A vacuum gripper's beam is a steel tube, 160 mm wide and 80 mm high with 4 mm walls. Under it, centred 265 mm either side of the middle, hang two pads, each on two 32 mm posts that stand 160 mm apart along the beam and end in M12 studs 15 mm long, whose first 3 mm from the shoulder are a relief without thread. This part gives the posts their hold on the beam. When the robot swings a roll, each post brings 55 N m across the beam. A hose gland, 23 mm over its corners, stands 90 mm from the pad's centre toward the beam's middle and 58 mm off the centre line. The need is 120 a year.

A 4 mm tube wall can't hold an M12 thread, and the posts would dent it. A thick pad welded underneath solves both: it takes the threads and spreads the posts' 110 N m along its seams. S235 welds easily to the tube.

I make it 16 mm thick. The 15 mm stud goes in fully and still stops 1 mm short of the tube. The threads are cut through the plate's whole thickness, and 12 mm of them hold the stud: one diameter, which is enough in steel.

The length of 215 mm carries both posts' shoulders with 11.5 mm to spare at each end. The width is 80 mm: the two long seams then take 110 / 0.08 = 1.4 kN each, and the gland, whose nearest corner is about 46 mm off the centre line, stands 6 mm clear of the plate's edge. The long seam lies in that gap, so its legs are 4 mm and no more, which leaves the gland 2 mm of air. The blank is laser-cut with 8 mm corners, and the threads are cut in a jig before welding.

The part in OpenSCAD (millimetres):

```openscad
// Post plate.

$fn = 96;

post_pitch = 160;
post_plate = [215, 80, 16];  // l, w, h
post_stud = 12;
corner = 8;
eps = 0.01;

post_x = [-post_pitch / 2, post_pitch / 2];

module end_cap_blank(w, h, corner) {
    offset(r = corner)
        square([w - 2 * corner, h - 2 * corner], center = true);
}

module post_plate_blank() {
    end_cap_blank(post_plate[0], post_plate[1], corner);
}

difference() {
    linear_extrude(height = post_plate[2])
        post_plate_blank();

    for (x = post_x)
        translate([x, 0, -eps])
            cylinder(d = post_stud, h = post_plate[2] + 2 * eps);
}
```
